At a robot's elbow, one shaft bolted into the fork's ear serves two pivots. Datum: the plane under the shaft's flange; inward is minus.

Inward: a shim, 2 mm thick, between flange and ear; ear bore 110 mm from -2 to -44; the forearm's seal for a 110 mm shaft from -53 to -63; forearm bearing, bore 90 mm, from -64 to -96. It carries 58 kN, 119 kN at peak. The ear has eight M10 threads on a 142 mm circle, in a recess of 176 mm.

Outward: a lever on two bearings of 65 mm bore, with outer faces at +78 and +184; a seal for an 80 mm shaft from +67 to +77; a locknut M65 x 2, 12 mm wide, from +184; a cover at +203. The two rods on this lever pull with up to 20 kN together, at +181.

Grease enters the ear's bore at -24 and must reach the forearm bearing's inner end in any bolted position. 200 a year.

Both pivots need to share one axis, so this is one shaft with a flange in the middle, turned from quenched and tempered 42CrMo4.

The outer end governs. At the shoulder of the 65 mm journal the moment is 20 kN x 103 mm = 2.06 kN m, or 76 MPa. From there the shaft steps up to 80 mm for the seal and 104 mm toward the flange. Inward, 119 kN at 36 mm from the ear gives about 33 MPa in the 110 mm body.

Journals and body are 0.02 mm under size, so that the bearings can be pushed along when they are set. The flange is 168 x 12 mm with eight screw holes, and two M10 threads jack the shaft out.

A groove 8 mm wide and 2 mm deep runs round the body at -24. Wherever the ear's grease hole meets it, a cross hole and an 8 mm axial hole lead on to the inner end. The thread ends in a relief, and the shaft stops 5 mm short of the cover.

The part in build123d (millimetres):

```python
"""Elbow trunnion."""

import math
from collections import namedtuple
from build123d import *

LEAD_IN = 1
SLIDE = 0.02
PITCH = {3: 0.5, 4: 0.7, 5: 0.8, 6: 1, 8: 1.25, 10: 1.5, 12: 1.75, 16: 2, 20: 2.5, 24: 3}
TAP_DRILL = {3: 2.5, 4: 3.3, 5: 4.2, 6: 5, 8: 6.8, 10: 8.5, 12: 10.2, 16: 14, 20: 17.5, 24: 21}
CLEAR = {3: 3.4, 4: 4.5, 5: 5.5, 6: 6.6, 8: 9, 10: 11, 12: 13.5, 16: 17.5, 20: 24}
Bearing = namedtuple("Bearing", "bore outside width")
BEARINGS = {32010: Bearing(50, 80, 20), 32013: Bearing(65, 100, 23), 32018: Bearing(90, 140, 32)}
SHIM = 2  # under each stub's flange, ground to the measured gap less the bearings' preload
ELBOW_EAR = 190
ELBOW_HUB = 112
ELBOW_SINK = 28
ELBOW_SEAT = 44
EAR_GREASE = 90
ELBOW_GREASE_Z = 140
LEVER = 50
BELL_Z = -320
BELL_HUB_Z, BELL_SEATS = -230, (35, 45)
ADD = Mode.ADD
CUT = Mode.SUBTRACT
UP, DOWN = 1, -1
O = (0, 0)


def polar(r, angle, at=O):
    return at[0] + r * math.cos(math.radians(angle)), at[1] + r * math.sin(math.radians(angle))


def circle_of(d, count, first=0, at=O):
    return [polar(d / 2, first + 360 * k / count, at) for k in range(count)]


def bearing_to(a, b):
    return math.degrees(math.atan2(b[1] - a[1], b[0] - a[0]))


Round = namedtuple("Round", "x y r")  # an outline wraps it; hollow where r is negative


def heading(a, b):
    """The direction of the straight that runs from one Round to the next."""
    return bearing_to(a, b) - math.degrees(math.asin(round((b.r - a.r) / math.dist(a[:2], b[:2]), 12)))


def outline(corners, inset=0):
    """A face, anticlockwise through corners (x, y, fillet) and Rounds, drawn in by inset."""
    pegs = [c if isinstance(c, Round) else Round(c[0], c[1], 0) for c in corners]
    ways = [heading(a, b) for a, b in zip(pegs, pegs[1:] + pegs[:1])]
    arcs = []
    for k, corner in enumerate(corners):
        come, r = ways[k - 1], corner[2]
        if isinstance(corner, Round):
            turn, centre = (ways[k] - come) % 360 - 360 * (r < 0), corner[:2]
        else:
            turn = (ways[k] - come + 180) % 360 - 180
            r = math.copysign(r, turn)
            centre = polar(r / math.cos(math.radians(turn / 2)), come + turn / 2 + 90, corner)
        arcs.append([polar(r - inset, come - 90 + turn * part, centre) for part in (0, 0.5, 1)])
    edges = []
    for arc, following in zip(arcs, arcs[1:] + arcs[:1]):
        if math.dist(arc[0], arc[1]) > 1e-6:
            edges.append(Edge.make_three_point_arc(*arc))
        if math.dist(arc[2], following[0]) > 1e-6:
            edges.append(Edge.make_line(arc[2], following[0]))
    return Face(Wire(edges))


def spun(profile):
    """A solid of revolution about z through (diameter, z)."""
    return Solid.revolve(Face(Wire.make_polygon([(d / 2, 0, z) for d, z in profile])), 360, Axis.Z)


def turned(profile, points=(O,), mode=ADD, plane=Plane.XY):
    add([plane * Pos(*p) * spun(profile) for p in points], mode=mode)


def drum(d, z0, z1, points=(O,), mode=ADD, plane=Plane.XY, bore=0):
    turned([(bore, z0), (d, z0), (d, z1), (bore, z1)], points, mode, plane)


def stepped(z, steps, bore=False, ease=0.5):
    """The (diameter, z) line of a shaft or bore that rises from z by steps (diameter, top), each lip chamfered."""
    line, way = [], -1 if bore else 1
    for k, (d, top) in enumerate(steps):
        low = d and (k == 0 or way * (d - steps[k - 1][0]) > 2 * ease)
        high = d and (k == len(steps) - 1 or way * (d - steps[k + 1][0]) > 2 * ease)
        ramp = 3 * (k > 0 and abs(d - steps[k - 1][0]) < 0.5)
        line += [(d - way * 2 * ease, z), (d, z + ease)] if low else [(d, z + ramp)]
        line += [(d, top - ease), (d - way * 2 * ease, top)] if high else [(d, top)]
        z = top
    return line


Turning = namedtuple("Turning", "outside inside reliefs")


def turning(z, outside, inside=None, ease=0.5, reliefs=()):
    return Turning(stepped(z, outside, ease=ease), stepped(z, inside or [(0, outside[-1][1])], True, ease), reliefs)


def lathe(shape):
    turned(shape.outside + shape.inside[::-1])
    for d, z0, z1 in shape.reliefs:
        drum(2 * d, z0, z1, mode=CUT, bore=d)


Cut = namedtuple("Cut", "kind side level d depth points inner plane")


def drilled(side, level, d, depth, points, plane=Plane.XY):
    return Cut("drill", side, level, d, depth, points, 0, plane)


def tapped(side, level, d, depth, points, plane=Plane.XY):
    return Cut("tap", side, level, d, depth, points, TAP_DRILL[d], plane)


def radial(angle, at=O, plane=Plane.XY):
    """The plane for holes that run toward an axis from that angle; its y lies along the axis."""
    return Plane(plane.location * Pos(*at) * Rot(0, 0, angle) * Plane.YZ.location)


def drill_depth(cut):
    return cut.depth + (3 * PITCH[cut.d] if cut.kind == "tap" else 0.5 * (cut.kind == "ream"))


def machine(cuts):
    chips = []
    for cut in cuts:
        d, deep, inner = cut.d, cut.depth, cut.inner
        if cut.kind == "brim":
            top, foot, beyond = (Pos(0, 0, cut.level - down) * outline(cut.points, inner + inset) for down, inset in ((0, deep), (2 * deep, -deep), (2 * deep, -2 * deep)))
            chips.append(Solid.extrude(beyond, (0, 0, 2 * deep)) - Solid.make_loft([foot.outer_wire(), top.outer_wire()], True))
            continue
        if cut.kind in ("tap", "ream"):
            section = [(0, 0), (d, 0), (d, deep), (inner, deep), (inner, drill_depth(cut)), (0, drill_depth(cut) + 0.3 * inner)]
        elif cut.kind == "drill":
            section = [(0, 0), (d, 0), (d, deep), (0, deep + 0.3 * d)]
        elif cut.kind == "seat":
            section = [(0, 0), (d + 2 * LEAD_IN, 0), (d, LEAD_IN), (d, deep), (0, deep)]
        elif cut.kind == "rim":
            section = [(d - 2 * deep, 0), (d + 2 * deep, 0), (d + 2 * deep, 2 * deep)]
        elif cut.kind == "lip":
            section = [(d - 2 * deep, 0), (d + 2 * deep, 0), (d - 2 * deep, 2 * deep)]
        else:
            inner *= cut.kind != "pocket"
            section = [(inner, 0), (d, 0), (d, deep), (inner, deep)]
        chips += [mouth * spun([(across, -down) for across, down in section]) for mouth in mouths(cut)]
    if chips:
        add(chips, mode=CUT)


def mouths(cut):
    """The place of each hole, with z pointing out of it."""
    return [cut.plane.location * Pos(x, y, cut.level) * Rot(90 - 90 * cut.side, 0, 0) for x, y in cut.points]


ELBOW_CIRCLE = 142
ELBOW_FIRST = 22.5
BELL_FAR = BELL_Z - LEVER


def flange_holes(thick, screw, circle, count, first=0):
    return [drilled(UP, thick, CLEAR[screw], thick + 0.5, circle_of(circle, count, first))]


def jacked_flange(thick, screw, circle, count, first=0):
    """Its screw holes, and two threads to draw it out by."""
    return [*flange_holes(thick, screw, circle, count, first), tapped(UP, thick, screw, thick + 3, circle_of(circle, 2, first + 180 / count))]


ELBOW_FLOOR = ELBOW_EAR - ELBOW_SINK + SHIM
ELBOW_TIP = ELBOW_HUB - ELBOW_SEAT - ELBOW_FLOOR
SEAL_LEAD, GREASE_GROOVE = 1.5, (8, 2)


def stub_grease_way(body, tip, z):
    return [drilled(DOWN, tip, 8, z - tip + 3, [O]), drilled(UP, body / 2, 6, body / 2, [(0, z)], radial(EAR_GREASE))]


def grease_groove(body, z):
    """It joins the ear's grease way to the stub's, however the stub is turned."""
    wide, deep = GREASE_GROOVE
    return body - 2 * deep, z - wide / 2, z + wide / 2


ELBOW_GROOVE = grease_groove(110, ELBOW_GREASE_Z - ELBOW_FLOOR)
ELBOW_STEPS = [(90 - SLIDE, ELBOW_TIP + BEARINGS[32018].width), (110 - SLIDE, 0), (168, 12)]
ELBOW_STUB_CUTS = jacked_flange(12, 10, ELBOW_CIRCLE, 8, ELBOW_FIRST) + stub_grease_way(110, ELBOW_TIP, ELBOW_GREASE_Z - ELBOW_FLOOR)
BELL_SHOULDER = -BELL_HUB_Z + BELL_SEATS[0] - BEARINGS[32013].width - ELBOW_FLOOR
BELL_NUT = -BELL_FAR - BELL_SEATS[1] + BEARINGS[32013].width - ELBOW_FLOOR
ELBOW_TRUNNION = turning(ELBOW_TIP, [*ELBOW_STEPS, (104, BELL_SHOULDER - 20), (80, BELL_SHOULDER), (65 - SLIDE, BELL_NUT + 14)],
                         ease=SEAL_LEAD, reliefs=[ELBOW_GROOVE, (62, BELL_NUT - 4, BELL_NUT + 1)])
shape = ELBOW_TRUNNION
cuts = ELBOW_STUB_CUTS

with BuildPart() as p:
    lathe(shape)
    machine(cuts)

result = p.part
```
